Please lay out the last gear of the drive that rolls a robot's forearm. It bolts to the rear end of a hollow shaft and turns with it, at up to 50 rpm. A tube with cables passes through its 48 mm bore.

Count from the shaft's end face, backward positive. The shaft has a 56 mm pilot bore, 5 deep. On a circle of 70 it has ten holes for M8 screws, first at 18°, and five for 8 mm spring pins, first at 0°. The M8 threads start 88 mm inside the shaft, and the longest stock screw is 140.

The mating pinion has 12 teeth, module 2.5, 20°, shift +0.5, at a nominal 131.25 mm. Its teeth are 0.1 mm thin, and eccentric bushes set it 0.23 mm closer. Another wheel turns 3 mm in front of the end face. The case's wall is at radius 120 and its floor at 43. A lip seal for a 100 mm track sits there, from 43 to 53.

Torque is 440 N m, peaks 1,300, in oil. Play must be very small. 1,000 a year.

The distance gives 2 x 131.25 / 2.5 − 12 = 93 teeth. The pinion's shift of +0.5 is balanced by −0.5 here, so the nominal distance holds. The tip diameter is then 235 mm, inside the wall. The teeth here are 0.1 mm thin too, which would leave 0.2 mm of play at the nominal distance. With the pinion 0.23 mm closer, 0.2 − 2 x 0.23 x tan 20° = 0.03 mm is left.

The peak tooth force is 1,300 / 0.116 = 11.2 kN. I use nearly all the axial room: teeth 40 mm wide, which carry 280 N per mm and stay 3 mm off the floor. That calls for 16MnCr5, turned, drilled, hobbed and case hardened. Pilot and seal track are ground, then the flanks, because any run-out would come back as play.

Behind the teeth a 100 mm journal, 14 long, carries the seal. The seal's lip slides over its rear edge as the case goes on. A chamfer of 0.5 mm would reach down to only 99 mm and could cut the lip, so the last 5 mm taper to 94.5 mm, at 29°, and the edge where they meet the track is polished round. That leaves 9 mm of track, from 40 to 49, and the lip runs at about 45. In front a 55.94 mm spigot, 4 long, centres the wheel.

Ten M8 screws go in from the rear. Their heads sink 17 mm, so that a 140 mm screw gets 15 mm of thread. Five blind holes for the spring pins take the torque without relying on friction. The joint at the end face runs in oil, which could creep through it to the screw holes and the bore. So it is assembled with flange sealant, in a closed ring outside the holes.

The model, in build123d:

```python
"""Roll wheel. The shaft's end face lies at z = -38, and backward is -z."""

import math
from functools import cache
from types import SimpleNamespace as Sizes
from build123d import *

CLEARANCE = {3: 3.4, 4: 4.5, 5: 5.5, 6: 6.6, 8: 9, 10: 11, 12: 13.5, 16: 17.5, 24: 30}
COUNTERBORE = {4: 8, 5: 10, 6: 11, 8: 15, 10: 18, 12: 20}
PLAY = 0.06  # comes off every pilot
BACKLASH = 0.1


def polar(radius, angle, centre=(0, 0)):
    return centre[0] + radius * math.cos(math.radians(angle)), centre[1] + radius * math.sin(math.radians(angle))


def ring(circle, count, phase=0.5):
    """Evenly spaced spots on a circle of that diameter; phase in pitches."""
    return [polar(circle / 2, 360 * (k + phase) / count) for k in range(count)]


def face(way, x=0, y=0, z=0):
    """A face through a point; way points out of the metal."""
    sign, axis = int(way[0] + "1"), "XYZ".index(way[1])
    return Plane((x, y, z), x_dir=(0, 1, 0) if axis == 0 else (1, 0, 0), z_dir=[sign * (k == axis) for k in range(3)])


def on(plane, spots=((0, 0),), lift=0):
    return [Location(plane) * Pos(u, v, lift) for u, v in spots]


REAR_SEAL = (100, 120, 10)
PLATE_THICK = 18
COVER_ROOM = 63
ROLL_MODULES, ROLL_TEETH, ROLL_SHIFTS = (1.25, 2.5), (13, 135, 12, 93), (0.4, 0.5)  # motor pinion, lay wheel, lay pinion, roll wheel
SECOND_STAGE = (-78, -38)
SHAFT_BORE = 48
SHAFT_PILOT = 56
SHAFT_SCREWS = ring(70, 10)
SHAFT_DOWELS = (8, ring(70, 5, 0))  # carry the torque from wheel to shaft


def broken(profile, edge=0.5):
    """A turned profile (r, z) with its square outside corners chamfered."""
    area = sum(a[0] * b[1] - b[0] * a[1] for a, b in zip(profile, profile[1:] + profile[:1]))
    out = []
    for a, b, c in zip(profile[-1:] + profile[:-1], profile, profile[1:] + profile[:1]):
        u, v = Vector(*b) - Vector(*a), Vector(*c) - Vector(*b)
        if b[0] > 0 and u.cross(v).Z * area > 0 and abs(u.dot(v)) < 1e-6 and min(u.length, v.length) > 2 * edge:
            out += [tuple(Vector(*b) - u.normalized() * edge)[:2], tuple(Vector(*b) + v.normalized() * edge)[:2]]
        else:
            out.append(b)
    return out


def stepped(*steps):
    """One side of a turned profile from (diameter, from z, to z)."""
    return [(d / 2, z) for d, *ends in steps for z in ends]


def turned(profile, rounds=()):
    """A profile (r, z) revolved about z; rounds: (corner, radius)."""
    with BuildPart() as part:
        with BuildSketch(Plane.XZ) as section:
            with BuildLine():
                Polyline(*profile, close=True)
            make_face()
            for corner, radius in rounds:
                fillet(section.vertices().sort_by_distance((*profile[corner], 0))[0], radius)
        revolve(axis=Axis.Z)
    return part.part


def sleeve(*steps, edge=0.5):
    """The section of a hollow turned piece: up the outside, and back down the bore."""
    return broken(stepped(*steps), edge)


@cache
def pointed(d, depth, clear=0):
    """A blind hole that ends in the drill's point."""
    return turned([(0, clear), *stepped((d, clear, -depth)), (0, -depth - 0.3 * d)])


@cache
def counterbored(size, sunk, depth, clear=0):
    return turned([(0, clear), *stepped((COUNTERBORE[size], clear, -sunk), (CLEARANCE[size], -sunk, -depth)), (0, -depth)])


def sink(tool, plane, spots=((0, 0),)):
    """Takes a cut out of the piece in hand, at each spot of a face."""
    with Locations(*on(plane, spots)):
        add(tool, mode=Mode.SUBTRACT)


def dowel_holes(dowels, plane, spare=1):
    """A dowel reaches one diameter into each of its two pieces."""
    d, spots = dowels
    sink(pointed(d, d + spare), plane, spots)


def prism(sketch, plane, low, high, taper=0):
    """A sketch raised from low to high over a face; with taper it narrows on the way."""
    with BuildPart() as part:
        extrude(plane.offset(low) * sketch.face(), high - low, dir=plane.z_dir, taper=taper)
    return part.part


@cache
def teeth(module, count, shift=0):
    """The outline of an involute spur gear of 20 degrees, with a tooth on +x."""
    pitch, pressure = module * count / 2, math.radians(20)
    base, root, tip = pitch * math.cos(pressure), pitch + module * (shift - 1.25), pitch + module * (shift + 1)

    def half_tooth(radius):
        slant = math.acos(min(1, base / radius))
        width = module * (math.pi / 2 + 2 * shift * math.tan(pressure)) - BACKLASH
        return math.degrees(width / 2 / pitch + math.tan(pressure) - pressure - math.tan(slant) + slant)

    radii = [root + (tip - root) * k / 5 for k in range(6)]
    edges = []
    for k in range(count):
        middle, step = 360 * k / count, 360 / count
        rising, falling = ([Vector(*polar(r, middle + side * half_tooth(r))) for r in radii] for side in (-1, 1))
        edges += [Edge.make_spline(rising), Edge.make_three_point_arc(rising[-1], polar(tip, middle), falling[-1]), Edge.make_spline(falling[::-1]),
                  Edge.make_three_point_arc(falling[0], polar(root, middle + step / 2), polar(root, middle + step - half_tooth(root)))]
    return Face(Wire(edges))


def tip_diameter(gear):
    return gear.module * (gear.count + 2 + 2 * gear.shift)


def toothing(module, count, low, high, shift=0):
    return Sizes(module=module, count=count, low=low, high=high, shift=shift)


def toothed(gear):
    """The step of a turned blank that the teeth are cut from."""
    return tip_diameter(gear), gear.low, gear.high


def hob(gear):
    """Cuts the tooth gaps out of the piece in hand."""
    with BuildSketch(Plane.XY.offset(gear.low), mode=Mode.PRIVATE) as gaps:
        Circle(tip_diameter(gear) / 2 + 1)
        add(teeth(gear.module, gear.count, gear.shift), mode=Mode.SUBTRACT)
    add(prism(gaps.sketch_local, Plane.XY, gear.low, gear.high), mode=Mode.SUBTRACT)


LAY_REAR = -PLATE_THICK - COVER_ROOM
ROLL_WHEEL = toothing(ROLL_MODULES[1], ROLL_TEETH[3], *SECOND_STAGE, -ROLL_SHIFTS[1])
WHEEL_END = LAY_REAR - REAR_SEAL[2] - 1
WHEEL_SUNK = 17
SEAL_LEAD = (94.5, 5)  # end diameter and length of the taper that leads the seal's lip on
ROLL_WHEEL_SECTION = sleeve((SEAL_LEAD[0], WHEEL_END), (REAR_SEAL[0], WHEEL_END + SEAL_LEAD[1], ROLL_WHEEL.low),
                            toothed(ROLL_WHEEL), (SHAFT_PILOT - PLAY, ROLL_WHEEL.high, ROLL_WHEEL.high + 4),
                            (SHAFT_BORE, ROLL_WHEEL.high + 4, WHEEL_END))

with BuildPart() as wheel:
    add(turned(ROLL_WHEEL_SECTION))
    sink(counterbored(8, WHEEL_SUNK, ROLL_WHEEL.high - WHEEL_END), face("-Z", z=WHEEL_END), SHAFT_SCREWS)
    dowel_holes(SHAFT_DOWELS, face("+Z", z=ROLL_WHEEL.high))  # this face gets flange sealant outside the holes
    hob(ROLL_WHEEL)

result = wheel.part
```
